A hollow shaft drives a 50:1 strain wave gear at up to 3,600 rpm: it must spring a wave bearing oval by 0.68 mm a side while cables pass through a clear 55 mm hole. Heights are from the gear's output face: the wave bearing's inner ring, 68 mm bore and 8 mm wide, sits at 37 to 45, support bearings of 60 mm bore and 65 mm bore sit at 29.5 to 36.5 and 46 to 56, the face of a part that turns far slower lies at 29, and the customer's pulley bolts on at 62.5 with six M3 screws on a 60 mm circle. Torque reaches 3 N m and thrust 390 N either way, nothing but its fit may hold the wave ring toward the output, and 1,500 shafts are made a year.

Torque is small; the hole and the bearing bores settle the walls. A 55.1 mm bore leaves 2.5 mm under the smaller journal and about 1 mm either side of the pulley's M3 threads.

The cam is cut in one with the shaft, which saves a joint inside a wall of 5.8 mm. Its axes are 69.395 and 66.675 mm: 68 mm, plus 0.035 mm of press, plus or minus 1.36. A bevel on the lobes leads the round ring on. A 71 mm collar, 1 mm wide, stops the ring and passes thrust to the 65 mm bearing, and a 63 mm shoulder seats the other.

It is turned from tempered 42CrMo4 tube. Both journals are ground 0.02 mm oversize in one holding, and the cam is milled last from them, which avoids oval grinding. The end at 29.5 clears the slower face by 0.5 mm.

The part in build123d (millimetres):

```python
"""Input shaft."""

from math import radians, tan
from build123d import *

BORE = 55.1
LENGTH = 62.5
EDGE = 0.3  # broken edges
PRESS = 0.02  # goes onto a journal: ISO 286 m5
WAVE = 0.68  # the cam's lift a side
FRONT_BORE = 65
FRONT_Z = 46
REAR_BORE = 60
REAR_WIDTH = 7
REAR_Z = 29.5
INPUT_CIRCLE, INPUT_HOLES, INPUT_THREAD = 60, 6, 3
INPUT_THREAD_DEPTH, INPUT_DRILL_DEPTH = 6, 7.5
SHOULDER_D, SHOULDER_Z = 63, REAR_Z + REAR_WIDTH
CAM_D, CAM_PRESS, CAM_Z = 68, 0.035, 37  # the press alone holds the wave inner ring against thrust toward the output
CAM_LONG, CAM_SHORT = CAM_D + CAM_PRESS + 2 * WAVE, CAM_D + CAM_PRESS - 2 * WAVE
LOBES_D = CAM_D + 2 * WAVE + 2 * EDGE
COLLAR_D, COLLAR_Z = 71, 45
PITCH = {2.5: 0.45, 3: 0.5, 4: 0.7}
DRILL_POINT = 140
THREAD_MOUTH = 0.2  # a tapped hole's countersink is so much wider than its thread


def half_section(*corners):
    """The sketch of a turned piece, from (diameter, z) corners."""
    with BuildSketch(Plane.XZ) as sketch:
        Polygon(*[(d / 2, z) for d, z in dict.fromkeys(corners)], align=None)
    return sketch.sketch


def rims(piece, *corners):
    """The circular edges round the axis at these (diameter, z) corners."""
    circles = piece.edges().filter_by(GeomType.CIRCLE)
    return [e for e in circles for d, z in corners if abs(2 * e.radius - d) < 1e-3 and (e.arc_center - Vector(0, 0, z)).length < 1e-3]


def blind_hole(d, depth, drill, drill_depth):
    """A tapped or reamed hole from z = 0 down, with its countersink and the drilled hole beyond it."""
    point = drill / 2 / tan(radians(DRILL_POINT / 2))
    with BuildPart() as hole:
        revolve(half_section((0, 0), (d + THREAD_MOUTH, 0), (d, -THREAD_MOUTH / 2), (d, -depth), (drill, -depth),
                             (drill, -drill_depth), (0, -drill_depth - point)), Axis.Z)
    return hole.part


def tapped_hole(d, depth, drill_depth):
    return blind_hole(d, depth, d - PITCH[d], drill_depth)


rear, front = REAR_BORE + PRESS, FRONT_BORE + PRESS
thread = tapped_hole(INPUT_THREAD, INPUT_THREAD_DEPTH, INPUT_DRILL_DEPTH)
with BuildPart() as shaft:
    revolve(half_section((BORE, REAR_Z), (rear, REAR_Z), (rear, SHOULDER_Z), (SHOULDER_D, SHOULDER_Z), (SHOULDER_D, CAM_Z), (LOBES_D, CAM_Z),
                         (LOBES_D, COLLAR_Z), (COLLAR_D, COLLAR_Z), (COLLAR_D, FRONT_Z), (front, FRONT_Z), (front, LENGTH), (BORE, LENGTH)), Axis.Z)
    chamfer(rims(shaft, (BORE, REAR_Z), (rear, REAR_Z), (front, LENGTH), (BORE, LENGTH)), EDGE)
    chamfer(rims(shaft, (LOBES_D, CAM_Z)), WAVE + EDGE)  # leads the round ring onto the lobes
    with BuildSketch(Plane.XY.offset(CAM_Z)):
        Circle(COLLAR_D / 2)
        Ellipse(CAM_LONG / 2, CAM_SHORT / 2, mode=Mode.SUBTRACT)
    extrude(amount=COLLAR_Z - CAM_Z, mode=Mode.SUBTRACT)
    with Locations((0, 0, LENGTH)), PolarLocations(INPUT_CIRCLE / 2, INPUT_HOLES):
        add(thread, mode=Mode.SUBTRACT)

result = shaft.part
```
